A humanoid robot nods by a small servo that lies across its neck, and this piece joins the servo's case to the head, which weighs about 0.6 kg; the servo peaks at 5 N m. From the nodding axis (x along it, z up), the case is Ø33, from x = -11 to 27, with four M2.5 threads on a 13.5 mm radius in its x = -11 end and a turning Ø18 output beyond, to x = -15; a yoke with an Ø39 hollow surrounds it from below, and its cheek is screwed to the output there. The head's underside is at z = 19, with a slot 36.6 × 6.3 mm centred at x = 8, from y = -3.3 to 3 (y runs backward), and inside it two M4 screws come from behind at x = -2 and 18, z = 34, through a pad whose face is at y = 3. 60 are needed a year.

The yoke leaves an Ø39 hollow for an Ø33 servo. A barrel of Ø38 fits between them with a wall of 2.4 mm, and its 33.2 mm bore lets the servo slide in from the open end. A 3 mm end wall takes the four M2.5 screws, countersunk so that nothing rubs on the yoke, and has a 19.5 mm hole for the output.

On top the barrel is flattened, to give a root for a tongue that stands up through the head's slot. The tongue is 36 mm wide and 6 mm thick, centred at x = 8. At the servo's peak it bends by 5 N m over 216 mm³, or 23 MPa, so 6061 is ample. Its two M4 holes are tapped through the full 6 mm, and the head needs no nuts inside.

Barrel and tongue are milled from one block, which keeps the head square to its axis.

The model, in FreeCAD:

```python
"""Head bracket. A barrel round the pitch servo, with a tongue that stands up into the head."""

import math
import FreeCAD as App
import Part
from FreeCAD import Vector

HEAD_X = 8
NECK_PITCH_FACE = -15
SLIP = 0.2
LEAD = 0.4  # lead-in chamfer
CLEARANCE = {2: 2.4, 2.5: 2.9, 3: 3.4, 4: 4.5, 5: 5.5, 6: 6.6}
COUNTERSINK = 2.24  # ISO 10642: the head, in diameters
X = Vector(1, 0, 0)
Y = Vector(0, 1, 0)


def circle_of(r, count, start=0.0):
    """Points spaced evenly on a circle."""
    return [polar(r, start + k * 360 / count) for k in range(count)]


def polar(r, angle):
    return (r * math.cos(math.radians(angle)), r * math.sin(math.radians(angle)))


SERVO_D = 33
SERVO_OUTPUT = (18, 4)
SERVO_CASE_HOLES = circle_of(13.5, 4, 45)
BARREL = 19
TONGUE_SCREWS = [(-2, 34), (18, 34)]


def seat(d, mouth, floor):
    """A bore with a lead-in at its mouth."""
    bore = Part.makeCylinder(d / 2, mouth - LEAD - floor, Vector(floor, 0, 0), X)
    lead = Part.makeCone(d / 2, d / 2 + LEAD, LEAD, Vector(mouth - LEAD, 0, 0), X)
    return bore.fuse(lead)


def countersunk(m, point, top, bottom):
    r, mouth = CLEARANCE[m] / 2, m * COUNTERSINK / 2
    depth = mouth - r
    head = Part.makeCone(mouth, r, depth, Vector(top, *point), X)
    shank = Part.makeCylinder(r, bottom - top - depth, Vector(top + depth, *point), X)
    return head.fuse(shank)


face = NECK_PITCH_FACE + SERVO_OUTPUT[1]
back = face - 3

# a round barrel with a flat top for the tongue
y, z = polar(BARREL, 45)
flat = BARREL * math.tan(math.radians(22.5))
right, left = Vector(back, y, z), Vector(back, -y, z)
arc = Part.Arc(left, Vector(back, 0, -BARREL), right).toShape()
top = Part.makePolygon([right, Vector(back, flat, BARREL), Vector(back, -flat, BARREL), left])
barrel = Part.Face(Part.Wire([arc] + top.Edges)).extrude(X * (29 - back))

tongue = Part.makeBox(36, 6, 42 - BARREL, Vector(HEAD_X - 18, -3, BARREL))
part = barrel.fuse(tongue).removeSplitter()

part = part.cut(seat(SERVO_D + SLIP, 29, face))
part = part.cut(Part.makeCylinder((SERVO_OUTPUT[0] + 1.5) / 2, 3, Vector(back, 0, 0), X))
for point in SERVO_CASE_HOLES:
    part = part.cut(countersunk(2.5, point, back, face))
for x, z in TONGUE_SCREWS:
    part = part.cut(Part.makeCylinder(4 / 2, 6, Vector(x, -3, z), Y))

result = part.removeSplitter()
Part.show(result)
```
